- Job: closes a cable window in the side wall of a test rover, and keeps the cables to its moving legs apart and off the metal edge.
- Window: 48 × 22 mm with 3.5 mm corner radii, through an 8 mm aluminium wall.
- Cables: two ways, centred 11 mm to each side of the window's middle. Each takes a sleeved cable of up to 11 mm, or two 5 mm cables side by side. A 10 mm plug must pass, also beside a 5 mm cable that already lies in the way, as both cables of such a pair end in one.
- Room: the wall's top edge is 19 mm above the window's middle. The next window's middle is 62 mm away.
- Load: only the pull of hanging cables, which sway as the legs move.
- Environment: outdoors, dry, sandy.
- Quantity: 6 a year.

Six pieces a year with almost no load suit PA12, printed from powder: no tool is needed, and nylon is kinder to a cable sleeve than a milled aluminium edge.

The body fills the window to the wall's full 8 mm depth, with 0.1 mm of play all round. Powder printing holds only about ±0.3 mm on this length, so a tight plate is filed until it goes in. That depth gives each cable a long surface to lie on. A 1 mm lip overlaps the window by 3 mm on the outside, so the plate cannot fall inwards, and it gives a face for adhesive. The lip ends 5 mm below the wall's top edge.

Two 16 mm holes take the 11 mm sleeve, or one 10 mm plug alone, with room to spare. On 22 mm centres they leave 6 mm of nylon between them, and 2.9 mm above and below.

The second plug of a pair of 5 mm cables sets this size. Beside the first cable it needs 10 + 5 = 15 mm, so a 15 mm hole would leave it no play; 16 mm leaves 1 mm.

Swaying, sandy cables would chafe on square edges, so both ends of each hole are rounded to 1.5 mm. On the inner face that still leaves 1.4 mm of flat nylon above and below each hole.

CAD program (build123d, mm):

```python
"""Cable plate. The origin is the window's middle on the wall's outer face; y points up the wall, z into the box."""

from build123d import *

WALL = 8
WINDOW_W = 48
WINDOW_H = 22
WINDOW_HOLES, WINDOW_HOLE_D = (-11, 11), 16  # a 10 mm plug passes beside a 5 mm cable
DOWN = (Align.CENTER, Align.CENTER, Align.MAX)
CUT = Mode.SUBTRACT
WAYS = {"+X": (1, 0, 0), "-X": (-1, 0, 0), "+Y": (0, 1, 0), "-Y": (0, -1, 0), "+Z": (0, 0, 1), "-Z": (0, 0, -1)}
CENTRE = [(0, 0)]


def spots(way, at, points=CENTRE):
    """Places on the face that looks along way; points are the two other coordinates, in the order x, y, z."""
    k = "XYZ".index(way[1])
    return [Location(Plane((*p[:k], at, *p[k:]), x_dir=(0, 1, 0) if k == 0 else (1, 0, 0), z_dir=WAYS[way])) for p in points]


def slab(x, y, z, radius, mode=Mode.ADD):
    with BuildSketch(Plane.XY.offset(min(z))) as outline:
        with Locations((sum(x) / 2, sum(y) / 2)):
            RectangleRounded(abs(x[1] - x[0]), abs(y[1] - y[0]), radius)
    extrude(outline.sketch, abs(z[1] - z[0]), mode=mode)


def drill(places, d, depth):
    with Locations(*places):
        Cylinder(d / 2, depth, align=DOWN, mode=CUT)


holes = WINDOW_HOLES

with BuildPart() as plug:
    slab((-WINDOW_W / 2 - 3, WINDOW_W / 2 + 3), (-WINDOW_H / 2 - 3, WINDOW_H / 2 + 3), (-1, 0), 2)
    slab((0.1 - WINDOW_W / 2, WINDOW_W / 2 - 0.1), (0.1 - WINDOW_H / 2, WINDOW_H / 2 - 0.1), (0, WALL), 3.5)
    if holes:
        drill(spots("+Z", WALL, [(x, 0) for x in holes]), WINDOW_HOLE_D, WALL + 1)
        fillet(plug.edges().filter_by(GeomType.CIRCLE).sort_by(SortBy.RADIUS)[-2 * len(holes):], 1.5)  # both ends of each hole, where the cables sway

result = plug.part
```
